This part forms the floor and both side walls of a barn robot's slurry tank, which holds 352 kg of manure under 0.08 bar of vacuum. Measure from the wheel axis on the robot's centreline. The end walls' outer faces lie 565 mm ahead and 634 behind, the tank's underside 140 below and its top 272 above. From 120 above the axis down, the rear wall steps in to 456 behind; the side walls and floor run on past it round a battery bay, which is not under vacuum. The two wheel drives bolt to welded rings on the outside, whose seats are 834 apart; the rings centre the drives' 130 mm spigots, and each has a drain 81 below the axis. A dry tunnel joins the side walls there, and baffles stand 280 ahead and 230 behind.

Manure enters from a pocket of 85 mm inside radius, centred 150 ahead under the floor. A 17.2 mm cable pipe meets the right wall 35 behind and 221.5 above the axis. Slurry and ammonia are constant; 150 are needed a year.

I make floor and walls from one blank of 3.04 mm 304 stainless, laser-cut and bent twice, so no weld runs along the bottom corners, where slurry always stands. The inside bend radius equals the sheet's thickness.

Vacuum presses on each side wall, less the battery bay's part, with at most (1.199 × 0.412 − 0.178 × 0.260) m² × 8 kPa = 3.6 kN. Tunnel, baffles and end walls prop the sheet against that, so it needs no ribs of its own.

All holes are cut in the flat. The drive holes are 134 mm, 2 mm clear of the spigots all round, because the rings do the centring and the sheet may move in welding. A 5 mm hole below each leads the tunnel's water to the drain. The inlet is 140 mm, well inside the pocket's 170. Only the right wall has the cable pipe's hole, 17.4 mm for a close weld.

CAD program (build123d, mm):

```python
"""Tank tub. The origin is on the ground, on the robot's centreline; the wheel axis lies at y = 110, z = 200. The front is at -y, and the right side at -x."""

from build123d import *

SHEET = 3.04
TANK_HALF, TANK_REAR, TANK_TOP = 417, 744, 472
TANK_FRONT, TANK_LOW = -455, 60
AXLE_Y, AXLE_Z = 110, 200
DRIVE_HOLE = 134
DRAIN_R = 81
DRAIN_D = 5
PIPE_PLAY = 0.2
CHARGE_D = 17.2
CHARGE_Z = 421.5
INLET_Y, INLET_D = -40, 140
SHOE_Y = 145


def folded(middle, t, radius=None):
    """The section of a sheet that is bent along its middle line; the inside radius is its thickness unless given."""
    with BuildLine() as path:
        FilletPolyline(*middle, radius=(radius or t) + t / 2)
    return strip(path.line, t)


def strip(line, t):
    left, right = (Wire(line.edges()).offset_2d(t / 2, side=side, closed=False) for side in (Side.LEFT, Side.RIGHT))
    ends = [Edge.make_line(left @ k, min(right @ 0, right @ 1, key=lambda p: (p - left @ k).length)) for k in (0, 1)]
    face = Face(Wire([*left.edges(), *right.edges(), *ends]))
    return face if face.normal_at().Z > 0 else -face


wall, floor = TANK_HALF - SHEET / 2, TANK_LOW + SHEET / 2
with BuildPart() as tub:
    with BuildSketch(Plane.XZ.offset(-TANK_REAR)):
        add(folded([(-wall, TANK_TOP), (-wall, floor), (wall, floor), (wall, TANK_TOP)], SHEET))
    extrude(amount=TANK_REAR - TANK_FRONT)
    with BuildSketch(Plane.YZ):
        with Locations((AXLE_Y, AXLE_Z)):
            Circle(DRIVE_HOLE / 2)
        with Locations((AXLE_Y, AXLE_Z - DRAIN_R)):
            Circle(DRAIN_D / 2)
    extrude(amount=TANK_HALF, both=True, mode=Mode.SUBTRACT)
    with BuildSketch(Plane.YZ):
        with Locations((SHOE_Y, CHARGE_Z)):
            Circle((CHARGE_D + PIPE_PLAY) / 2)
    extrude(amount=-TANK_HALF, mode=Mode.SUBTRACT)
    with BuildSketch(Plane.XY.offset(TANK_LOW)):
        with Locations((0, INLET_Y)):
            Circle(INLET_D / 2)
    extrude(amount=SHEET, mode=Mode.SUBTRACT)

result = tub.part
```
